Where a manipulator's forearm meets its wrist, a 2 mm stainless rope of 0.074 mm wires turns over this part with up to 390 N in it. The part runs on a ball bearing of 13 mm outside diameter and 3.5 mm width, its next neighbour on the same pin stands 3.6 mm away from middle to middle, and the housing's wall curves round it 11.3 mm from the pin's axis. Each manipulator has ten, so 800 are needed a year.

The rope wants the largest circle that fits. With the wall at 11.3 mm I set the rope's centre at 10 mm and the rim at 10.7. The 0.6 mm left outside the rim is too narrow for the rope to escape. On this circle the wires bend to about 190,000 × 0.074 / 20 = 700 MPa.

The width is 3.3 mm, which leaves 0.3 mm to the neighbour. The groove has a 1.1 mm radius, so that the rope lies in it without being pinched, and its floor at 9 mm leaves 2.5 mm of metal over the bearing.

The rope presses on the groove with 390 / (10 × 2) = 20 MPa, which anodised 7075-T6 takes well. The bore is reamed to 12.99 mm for a light press on the bearing. At 800 a year the pulley is turned complete from bar and parted off, with no second clamping.

The part in CadQuery (millimetres):

```python
"""Crank pulley."""

import cadquery as cq

ROPE = 2
CRANK_PULLEY_R = 10
CRANK_PULLEY_W = 3.3
CRANK_BEARING_D = 13

groove = ROPE / 2 + 0.1
bore = CRANK_BEARING_D - 0.01
rope_r = CRANK_PULLEY_R
rim_r = CRANK_PULLEY_R + 0.7
half = CRANK_PULLEY_W / 2

result = (
    cq.Workplane("XZ")
    .moveTo(rope_r + 0.1, -groove)
    .threePointArc((rope_r - ROPE / 2, 0), (rope_r + 0.1, groove))
    .lineTo(rim_r, groove)
    .lineTo(rim_r, half)
    .lineTo(bore / 2 + 0.2, half)
    .lineTo(bore / 2, half - 0.2)
    .lineTo(bore / 2, -half)
    .lineTo(rim_r, -half)
    .lineTo(rim_r, -groove)
    .close()
    .revolve(360, (0, 0, 0), (0, 1, 0))
)
```
